The scanner's rear posts stand exactly above the long edges of a computer board, so something has to reach in over the board and hold them. One design should serve left and right.

Datum: the post's axis at the deck's top, x pointing outward from the board. The board's edge is at x 0 and its top 6.4 up. A screw head on it, 4.7 across, is centred at x -3.5 and reaches 7.8. An audio socket on the board, up to 12.4 high, ends 4 in front of the post. That is on the left. On the right a pin header, 1 in from the board's edge, ends 3.6 in front of the post. Its plastic reaches 8.9, and its pins, which end 4.55 in front, reach 14.9. The post has an M3 stud 6 long, and its shoulder belongs 15 up. The deck is 5 thick, may be pocketed 1 deep, and can be drilled for a screw from below.

If someone lifts the robot by its scanner, one foot may take 10 N. We need twenty a year.

The foot stands beside the board and leans in. Its base, 9.5 x 10.5, starts 0.5 outside the board's edge and sits 1 deep in the deck, which stops it turning on its single screw. The neck rises to a nose that begins 10 above the deck. The stud's tip ends at 9, still 1.2 over the screw head.

The audio socket limits the neck to 7.5 wide, which leaves 0.25. The shape is the same front and back, so one part turned round fits the other side. There the nose passes 1.1 over the header's plastic, and the neck clears the pins by 0.8. A plug 2.54 wide on the header's last pair of pins would foul the neck by 0.15, so that pair stays free.

Where the neck is narrowest it measures about 6.2 x 7.5. A pull of 10 N, 3.6 off its middle, bends it with 36 N mm, or about 1 MPa. PLA printed solid carries that even across its layers. It is printed on its sole with a support under the nose. A brass insert takes the stud, and a thread-forming screw enters from below, 4 mm outward of the post so that the two holes stay apart.

The part in CadQuery (millimetres):

```python
"""Rear foot. A neck that leans in over the computer's edge. The post stands on x = 0, and +x is outward."""

import cadquery as cq

M3_CLEAR = 3.4
PILOT_29 = 2.3
INSERT_L = 4
INSERT_M3 = 4
FOOT_SINK = 1
FOOT_H = 15
POST_STUD = 6
FOOT_PILOT_L, REAR_CHIN = 9.5, 10
REAR_BASE, REAR_BASE_X, REAR_FOOT_W = (9.5, 10.5, 2), 5.25, 7.5
REAR_SCREW_X = 4

nose, inner, chin = -4.2, REAR_BASE_X - REAR_BASE[0] / 2, REAR_CHIN
neck = (
    cq.Workplane("XZ")
    .polyline([(inner, 0), (8.8, 0), (5, FOOT_H), (nose, FOOT_H), (nose, chin), (inner - 1.2, chin), (inner, chin - 1.8)])
    .close()
    .extrude(REAR_FOOT_W / 2, both=True)
    .faces(">Z")
    .edges(">X")
    .fillet(3)
)
base = cq.Workplane("XY", origin=(REAR_BASE_X, 0, -FOOT_SINK)).box(
    REAR_BASE[0], REAR_BASE[1], REAR_BASE[2] + FOOT_SINK, centered=(True, True, False)
)
foot = (
    neck.union(base)
    .faces(">Z")
    .workplane(origin=(0, 0, FOOT_H))
    .cboreHole(M3_CLEAR, INSERT_M3, INSERT_L, POST_STUD + 0.5)
    .faces("<Z")
    .workplane(origin=(REAR_SCREW_X, 0, -FOOT_SINK))
    .hole(PILOT_29, FOOT_PILOT_L)
)

result = foot
```
